A chiller's drain pipe is brazed to the evaporator at one end and has a hand-operated drain valve at the other. This support steadies it near the valve.

Datum: the pipe's axis at the support; x along the pipe, y forward, z up; mm.
- Pipe with foam: 32 across.
- Bought steel P-clip, 12 wide, round the foam; M4 screw at z −28, driven from the rear; the clip's tab lies flat on a face at y 16.6.
- Floor pan: top at z −89, with 4.1 holes at x ±8, y 2.6.
- Another bracket stands from y 27 forward.
- Load: 12 N fore or aft at the pipe's axis, from a hand turning the valve.
- Condensation may drip on it.
- 1,500 a year.

An angle bracket does this: an upright behind the clip's tab, and a foot turned back under the pipe to the two rivet holes. Even its screw ends at y 22, so the neighbouring bracket stays clear.

I make it 34 mm wide in 1.5 mm sheet. The hand's 12 N acts 88 mm above the foot, about 1.06 N m. The weakest section is the foot across its rivet holes, 25.8 mm of metal with a modulus of 9.7 mm³, so the stress is near 110 MPa. Mild sheet yields at about 200.

The upright is 71 mm high and ends 10 mm above the clip's screw, since the clip itself carries on up to the pipe. A pressed-in clinch nut takes the M4 screw, so only the rear has to be reached.

Drips rule out bare steel, so it is galvanised DX51D, turret punched and bent once, with no paint.

CAD program (FreeCAD, mm):

```python
"""Header stand: steadies the drain pipe. The brief's datum, the pipe's axis at the support, is at (65, 86, 162) here; the axes run the same way."""

import FreeCAD as App
import Part
from FreeCAD import Vector

RIGHT, FORE, UP = Vector(1, 0, 0), Vector(0, 1, 0), Vector(0, 0, 1)
BOTH = (1, -1)
FRAME = 1.5  # thickness of the sheet, which is bent at a radius of the same size
DECK = 73
CLINCH_HOLE = 5.4
BAND = 0.8
HEADER = (22.22, 1.1)
WATER_Y = 86
LOW_Z = 162
STAND_X = 65
FOAM = 5


def holes(sheet, places, axis, d):
    """Holes through the sheets that lie under fasteners."""
    return sheet.cut([Part.makeCylinder(d / 2, 9, place - axis * 4.5, axis) for place in places])


def bent(sheet, y, z, radius):
    """Sheet with its edge along x at y, z rounded."""
    middle = Vector(STAND_X, y, z)
    edges = [e for e in sheet.Edges if (e.CenterOfMass - middle).Length < 0.01]
    return sheet.makeFillet(radius, edges)


STAND_Y = WATER_Y + HEADER[0] / 2 + FOAM + BAND - 0.3
CLIP_SCREW = Vector(STAND_X, STAND_Y - BAND, LOW_Z - 28)
STAND_RIVETS = [Vector(STAND_X + s * 8, STAND_Y - 14, DECK) for s in BOTH]

back, top, toe = STAND_Y + FRAME, LOW_Z - 18, STAND_Y - 24
profile = [(toe, DECK), (back, DECK), (back, top), (STAND_Y, top), (STAND_Y, DECK + FRAME), (toe, DECK + FRAME), (toe, DECK)]
outline = Part.makePolygon([Vector(STAND_X - 17, y, z) for y, z in profile])
stand = Part.Face(outline).extrude(RIGHT * 34)
stand = bent(stand, STAND_Y, DECK + FRAME, FRAME)
stand = bent(stand, back, DECK, 2 * FRAME)
stand = holes(stand, [CLIP_SCREW], FORE, CLINCH_HOLE)
stand = holes(stand, STAND_RIVETS, UP, 4.1)

result = stand
Part.show(result)
```
